- Outer housing for the fixed base of a motorised desk camera; 20,000 a year, indoors.
- Datum: base centre at table height; x right, y forward, z up. Limit 160 × 170 mm.
- Chassis: top face z = 26.5, screw holes at (±60, −14) and (±50, 52), driven from below. A motor on it reaches z = 46.5.
- Turning yoke: dips in from above, sweeping 56.3 mm radius about (0, 10). Its skirt, 59 mm radius, turns at z = 52.3.
- Floor plate: 137.4 mm wide, underside z = 2.
- Rear panel: outer face y = −73.9, half width 62.9 at the bottom and 61.1 at its top, z = 49.2. Its sockets must stay reachable.
- Infrared window: 43.8 × 11.8 × 2 mm, centre z = 15, inner face y = 73, hooks at x = ±19 catching 8 mm inward.
- Load: the 1.45 kg camera lifted by this housing.

The housing hides and protects; the chassis carries the machine. Lifting puts only 14/4 = 3.5 N on each screw, so I mould it in PC-ABS with 2 mm walls, 1.5 mm at the rear and just above the outside ledge.

The roof's underside lies at z = 49.4, 2.9 mm above the motor. Its round opening has a 57.3 mm radius. That clears the yoke by 1 mm, and the 59 mm skirt still covers the edge.

Four hollow bosses reach down to the chassis for 2.9 mm tapping screws. Each is tied to the side wall by a 1.6 mm rib, because it is 23 mm long and slender.

The rear opening runs out at the lower edge and narrows upward, so the core can form it while drawing down. The panel laps behind its edge by about 0.7 mm. Only the window's seat needs a slide. Two ribs inside catch the window's hooks. The outside is 142 × 152 mm, with chamfered rear corners and a small ledge along the sides and front.

The part in FreeCAD (millimetres):

```python
"""Base shell."""

import math
import FreeCAD as App
import Part
from FreeCAD import Vector

WALL, SKIN, DRAFT = 2, 1.5, 0.6  # walls, rear wall, draft in degrees
BOARD_T = 1.6
TAPPING_PILOT = 2.4
BASE_Z, BASE_TOP_Z, BASE_HALF = 2, 51.4, 71
BASE_ROWS = [(BASE_Z, BASE_HALF, 64.5), (37.7, 69.3, 63.1), (38.6, 68.6, 63), (BASE_TOP_Z, 66.3, 62.5)]  # height, half width, half width of the rear face
BASE_DEPTH, FRONT_R, WELL_R, PAN_Y = 152, 27, 57.3, 10
REAR_SPARE = 1  # the plans reach this far past the rear face, which is then cut flat
OPENING_LOW, OPENING_HIGH, OPENING_Z, OPENING_BEVEL = 62.3, 60.4, 48.5, 0.7
PLATE_T = 1.2
PANEL_Y = -73.9
SHELL_BOSSES = [(x * s, y) for x, y in ((60, -14), (50, 52)) for s in (1, -1)]
WINDOW_W, WINDOW_H, WINDOW_Z, WINDOW_Y, WINDOW_LATCH_X, WINDOW_LATCH_L = 44, 12, 15, 73, 19, 8
BOARD_TOP_Z = 9
BOARD_Z = BOARD_TOP_Z - BOARD_T
DECK_TOP_Z = 26.5


def tan(degrees):
    return math.tan(math.radians(degrees))


def loft(wires):
    return Part.makeLoft(wires, True, True)


def rear_y(z, inset=0):
    return -BASE_DEPTH / 2 + (z - BASE_Z) * tan(DRAFT) + min(inset, SKIN)


def base_plan(z, half, rear_half, inset=0):
    rear = rear_y(z, inset)
    x, corner = half - inset, rear_half - 0.6 * inset
    front = BASE_DEPTH / 2 - BASE_HALF + x
    r = FRONT_R - BASE_HALF + x
    mid = r * (1 - math.sqrt(0.5))
    rear_left = Vector(REAR_SPARE - corner, rear - REAR_SPARE, z)
    rear_right = Vector(corner - REAR_SPARE, rear - REAR_SPARE, z)
    right_low = Vector(x, rear + x - corner, z)
    right_high = Vector(x, front - r, z)
    front_right = Vector(x - r, front, z)
    front_left = Vector(r - x, front, z)
    left_high = Vector(-x, front - r, z)
    left_low = Vector(-x, rear + x - corner, z)
    return Part.Wire([
        Part.LineSegment(rear_left, rear_right).toShape(),
        Part.LineSegment(rear_right, right_low).toShape(),
        Part.LineSegment(right_low, right_high).toShape(),
        Part.Arc(right_high, Vector(x - mid, front - mid, z), front_right).toShape(),
        Part.LineSegment(front_right, front_left).toShape(),
        Part.Arc(front_left, Vector(mid - x, front - mid, z), left_high).toShape(),
        Part.LineSegment(left_high, left_low).toShape(),
        Part.LineSegment(left_low, rear_left).toShape(),
    ])


def behind(rows):
    """All that lies behind the rear face, from rows of height and inset."""
    x, y = -100, -BASE_DEPTH / 2 - 10
    points = [Vector(x, rear_y(z, inset), z) for z, inset in rows]
    points += [Vector(x, y, rows[-1][0]), Vector(x, y, rows[0][0]), points[0]]
    return Part.Face(Part.makePolygon(points)).extrude(Vector(-2 * x, 0, 0))


def panel_shape(y, grow):
    points = [
        Vector(OPENING_LOW + grow, y, BASE_Z),
        Vector(OPENING_HIGH + grow, y, OPENING_Z + grow),
        Vector(-OPENING_HIGH - grow, y, OPENING_Z + grow),
        Vector(-OPENING_LOW - grow, y, BASE_Z),
    ]
    return Part.makePolygon(points + points[:1])


def rear_opening():
    rear = rear_y(BASE_TOP_Z)
    return loft([panel_shape(rear + y, grow) for y, grow in ((-2, OPENING_BEVEL), (0, OPENING_BEVEL), (OPENING_BEVEL, 0), (2.5, 0))])


def drafted_rib(x, y, length, width, end_z):
    """Rib from the roof down to end_z, length and width taken at the roof."""
    height = BASE_TOP_Z - WALL - end_z
    slope = height * tan(DRAFT)
    a, b = length / 2, width / 2
    rib = Part.makeWedge(slope - a, 0, slope - b, -b, -a, a - slope, height, b - slope, b, a)
    rib.rotate(Vector(0, 0, 0), Vector(1, 0, 0), 90)
    rib.translate(Vector(x, y, end_z))
    return rib


def base_room():
    """What the base shell leaves free inside, round its bosses and ribs."""
    roof = BASE_TOP_Z - WALL
    room = loft([base_plan(*row, WALL) for row in (BASE_ROWS[0], BASE_ROWS[1], (roof, 66.6, 62.6))])
    room = room.cut(behind([(BASE_Z - 1, WALL), (BASE_TOP_Z, WALL)]))
    height = roof - DECK_TOP_Z
    for x, y in SHELL_BOSSES:
        boss = Part.makeCone(3.2 - height * tan(DRAFT), 3.2, height, Vector(0, 0, DECK_TOP_Z))
        boss = boss.fuse(drafted_rib(10, 0, 20, 1.6, DECK_TOP_Z)).removeSplitter()
        if x < 0:
            boss.rotate(Vector(0, 0, 0), Vector(0, 0, 1), 180)
        boss.translate(Vector(x, y, 0))
        room = room.cut(boss)
    for s in (1, -1):  # ribs for the window's latches
        rib = drafted_rib(s * (WINDOW_LATCH_X + 0.65), WINDOW_Y - WINDOW_LATCH_L - 0.32 + 6, 2, 12, BOARD_Z)
        room = room.cut(rib)
    # rib behind the panel's top edge
    panel_rib = Part.makeBox(50, 1.2, 2.5, Vector(-25, PANEL_Y + PLATE_T + 0.1, roof - 2.5))
    return room.cut(panel_rib)


def window_seat():
    seat = Part.makeBox(WINDOW_W, 4, WINDOW_H, Vector(-WINDOW_W / 2, WINDOW_Y, WINDOW_Z - WINDOW_H / 2))
    edges = [e for e in seat.Edges if abs(e.tangentAt(e.FirstParameter).y) > 0.9]
    return seat.makeFillet(2, edges)


top = BASE_ROWS[-1]
shell = loft([*(base_plan(*row) for row in BASE_ROWS[:-1]), base_plan(top[0] - 0.4, *top[1:]), base_plan(*top, 0.4)])
shell = shell.cut(behind([(BASE_Z - 1, 0), (BASE_TOP_Z - 0.4, 0), (BASE_TOP_Z + 0.4, 0.8)]))
for room in (base_room(), rear_opening(), window_seat()):
    shell = shell.cut(room)
well = Part.makeCylinder(WELL_R, WALL, Vector(0, PAN_Y, BASE_TOP_Z - WALL))
shell = shell.cut(well)
pilot_r = TAPPING_PILOT / 2 + 0.1
pilot_h = BASE_TOP_Z - WALL - DECK_TOP_Z
for x, y in SHELL_BOSSES:
    pilot = Part.makeCone(pilot_r, pilot_r - pilot_h * tan(DRAFT), pilot_h, Vector(x, y, DECK_TOP_Z))
    shell = shell.cut(pilot)

result = shell
Part.show(result)
```
